The output shaft of a burner damper actuator, 30,000 a year. Put z = 0 at the burner face, positive inward; angles as seen from the burner, x right, y down.

Outside, a 10 mm coupling needs h8, 20 mm of projection and a 3 x 3.7 Woodruff key (DIN 6888) at z -13.5, on the -x side. Bushes of 10.02 mm bore reach from z -4.5 to 3.5 and from 28 to 36. A gear of 10 mm bore sits between them, driven by a 3 mm cross pin along y at z 19. Indicator rings follow from z 39 to 93, and a pointer from 98.5 to 101.5. Both have D-shaped bores, with the flat 3.5 mm from the axis on the -y side, and each is held by a DIN 6799 size 8 clip.

The gear slides on from the front, the rings and pointer from the rear. Worst loads: 4.1 Nm, and 100 N sideways at the key.

Because the gear goes on from the front and the rings from the rear, I keep one diameter from end to end: 9.98 mm, which is inside h8 and leaves 0.04 mm of play in the bushes. That also lets the whole 125 mm length be ground centreless. The bar is stainless 303, so the bare end outside needs no plating that would change the ground size.

The flat starts at z 39, and its end forms the shoulder for the first ring. Clip grooves 8 mm across lie at z 93.2 and 101.5. Flat, pin hole and key seat are milled in one set-up, which keeps the pointer true to the coupling.

The pin hole is the weakest section that carries the full torque: 4,060 Nmm / 145 mm3 = 28 MPa in torsion, before stress concentration. Both ends have 0.6 mm chamfers to enter the bushes.

The model, in CadQuery:

```python
"""Shaft."""

import cadquery as cq

DOWEL_D = 3
SHAFT_D, SHAFT_Z, SHAFT_TOP, SHAFT_CHAMFER = 9.98, -20, 105, 0.6  # 10 h8
KEY_Z, KEY_W, KEY_D, KEY_DEPTH = -13.5, 3, 10, 2.5  # seat for a Woodruff key DIN 6888 3 x 3.7
CROSS_PIN_Z, FLAT, STACK_Z = 19, 3.5, 39
GROOVE_D, GROOVE_W = 8, 1.05  # for a clip DIN 6799 8
CAMS = {"Valve cam": (60, 1, "black"), "Rise cam": (27, 1, "yellow"), "Low cam": (30, -1, "orange"),
        "Closed cam": (0, -1, "blue"), "High cam": (90, 1, "red")}
DISC = 3
CAM_PITCH = 3 * DISC
RING_Z = [STACK_Z + i * CAM_PITCH for i in range(len(CAMS) + 1)]
CLIP_Z = RING_Z[-1] + CAM_PITCH + 0.2
POINTER_Z = 98.5
GROOVES_Z = (CLIP_Z, POINTER_Z + DISC)


def level(z):
    return cq.Workplane("XY", origin=(0, 0, z))


shaft = level(SHAFT_Z).circle(SHAFT_D / 2).extrude(SHAFT_TOP - SHAFT_Z).edges("%CIRCLE").chamfer(SHAFT_CHAMFER)

for z in GROOVES_Z:
    shaft = shaft.cut(level(z).circle(SHAFT_D).circle(GROOVE_D / 2).extrude(GROOVE_W))

flat = cq.Workplane("XY", origin=(0, -FLAT - SHAFT_D, STACK_Z)).box(
    SHAFT_D, SHAFT_D, SHAFT_TOP, centered=(True, False, False)
)
key_seat = (
    cq.Workplane("XZ", origin=(KEY_DEPTH - (SHAFT_D + KEY_D) / 2, 0, KEY_Z))
    .circle(KEY_D / 2)
    .extrude(KEY_W / 2, both=True)
)
cross_pin = cq.Workplane("XZ", origin=(0, 0, CROSS_PIN_Z)).circle(DOWEL_D / 2).extrude(SHAFT_D, both=True)

result = shaft.cut(flat).cut(key_seat).cut(cross_pin)
```
